A small biped's left shin is a fork in two halves, and this is the half nearer the other leg. It carries the plain pivots; the other half takes the servo torques. From the ankle axis, the knee axis is 67 mm forward and 34 mm up. At each sits a ball bearing, 7 mm outside with an 8.1 mm flange. Sideways from the leg's middle plane, positive outward, this half's inner face must be at −20 mm and the other half's at 26.2 mm, with the space between left free for servos. The other half's front wall has its rear face 79.8 mm forward, with M2 holes at −3.4 and 9.6 mm across, 6 mm below and 4 mm above the ankle axis. Each bearing carries up to about 52 N. One a year is needed.

The half is a side strip and a front web with one bend between them, laser-cut from 1.2 mm 5052 aluminium. As a single U, 46 mm wide and about 90 mm deep, the fork would close on the brake's punch, so lapping two halves suits it. The strip is 20 mm wide, runs forward from the ankle and turns up to the knee, with a 6 mm radius in the corner. Even 52 N square to the full 75 mm between the axes gives 3,900 / 75 = 52 MPa at the 8 mm lightening holes. Both bearing seats are reamed to 7.02 mm for bonding, since 1.2 mm of sheet won't hold a press fit. The web lies behind the other half's wall and stops 1.2 mm short of its side, clear of the bend's inside radius.

CAD program (CadQuery, mm):

```python
"""Shin inner left."""

import cadquery as cq

T = 1.2  # all brackets and covers
BEND = 1.2  # inside radius
STRIP = 20  # width at horns and bearings
LIGHT = 8  # lightening holes
M2_CLEAR = 2.2
CASE_W = 20
CASE_DOWN = 27
SPLINE_TOP = 14.5
PLAY = 0.3
CHEEK = SPLINE_TOP + 0.2  # a fork's cheek slides over the spline, and the horn goes on outside it
BEARING_W = 3
FLANGE_T = 0.8
BEARING_SEAT = 7.02  # reamed; the ring is set in with retaining compound on the bench, flange outside
PIVOT_L = 3
PIVOT_CHEEK = PIVOT_L + BEARING_W - FLANGE_T - T  # from a holder's inside to the fork's inside
LEG_FLOOR = CASE_DOWN + 0.5
CROSS_IN = CASE_W / 2 + PLAY
PITCH_LUG = CROSS_IN + T
LEG_INNER, LEG_OUTER = PITCH_LUG - LEG_FLOOR - PIVOT_CHEEK, PITCH_LUG + CHEEK
SHIN_L, SHIN_OFF = 67, 34
SHIN_WEB, SHIN_WEB_TOP = SHIN_L + 14, 8
SHIN_WEB_MID = ((LEG_INNER + LEG_OUTER) / 2, (SHIN_WEB_TOP - STRIP / 2) / 2)
SHIN_WEB_PITCH = 13
SHIN_SCREWS = [(SHIN_WEB_MID[0] + i * SHIN_WEB_PITCH / 2, SHIN_WEB_MID[1] + j * 5) for i in (-1, 1) for j in (-1, 1)]
SHIN_HOLES = [(24, 0), (38, 0), (52, 0), (SHIN_L, 2), (SHIN_L, 17)]


def leg_half(web, height, lap_end=LEG_OUTER - BEND):
    """One side of a thigh or shin: a strip, and a flange toward the other side."""
    start = STRIP / 2  # the brake can't close a U this deep, so two halves lap at the web
    x, y, r = LEG_INNER - T, T - web, BEND + T
    return (
        cq.Workplane("XY")
        .workplane(offset=-height)
        .moveTo(x, start)
        .lineTo(x, y + r)
        .tangentArcPoint((x + r, y), relative=False)
        .lineTo(lap_end, y)
        .lineTo(lap_end, y + T)
        .lineTo(x + r, y + T)
        .tangentArcPoint((x + T, y + r), relative=False)
        .lineTo(x + T, start)
        .close()
        .extrude(2 * height)
    )


half, axes = STRIP / 2, [(0, 0), (-SHIN_L, SHIN_OFF)]

# side outline, in y and z
reach = LEG_OUTER + T
side_plane = cq.Plane(origin=(-reach, 0, 0), xDir=(0, 1, 0), normal=(1, 0, 0))
side = (
    cq.Workplane(side_plane)
    .polyline([
        (0, half), (half - SHIN_L, half), (half - SHIN_L, SHIN_OFF), (-half - SHIN_L, SHIN_OFF),
        (2 * T + BEND + 0.5 - SHIN_WEB, SHIN_WEB_TOP), (-SHIN_WEB, SHIN_WEB_TOP), (-SHIN_WEB, -half), (0, -half),
    ])
    .close()
    .extrude(2 * reach)
    .edges(cq.selectors.NearestToPointSelector((0, half - SHIN_L, half)))
    .fillet(6)
)
side = side.union(cq.Workplane(side_plane).pushPoints(axes).circle(half).extrude(2 * reach))
side = side.cut(
    cq.Workplane(side_plane).pushPoints([(-y, z) for y, z in SHIN_HOLES]).circle(LIGHT / 2).extrude(2 * reach)
)

shin = leg_half(SHIN_WEB, SHIN_OFF + half).intersect(side)

# bearing seats
shin = shin.cut(
    cq.Workplane("YZ").workplane(offset=LEG_INNER).pushPoints(axes).circle(BEARING_SEAT / 2).extrude(-T)
)

# lightening and screw holes in the web
web = cq.Workplane("XZ").workplane(offset=SHIN_WEB)
shin = shin.cut(
    web.pushPoints([(SHIN_WEB_MID[0] + k * SHIN_WEB_PITCH, SHIN_WEB_MID[1]) for k in (-1, 0, 1)])
    .circle(LIGHT / 2)
    .extrude(-2 * T)
)
shin = shin.cut(web.pushPoints(SHIN_SCREWS).circle(M2_CLEAR / 2).extrude(-2 * T))

result = shin
```
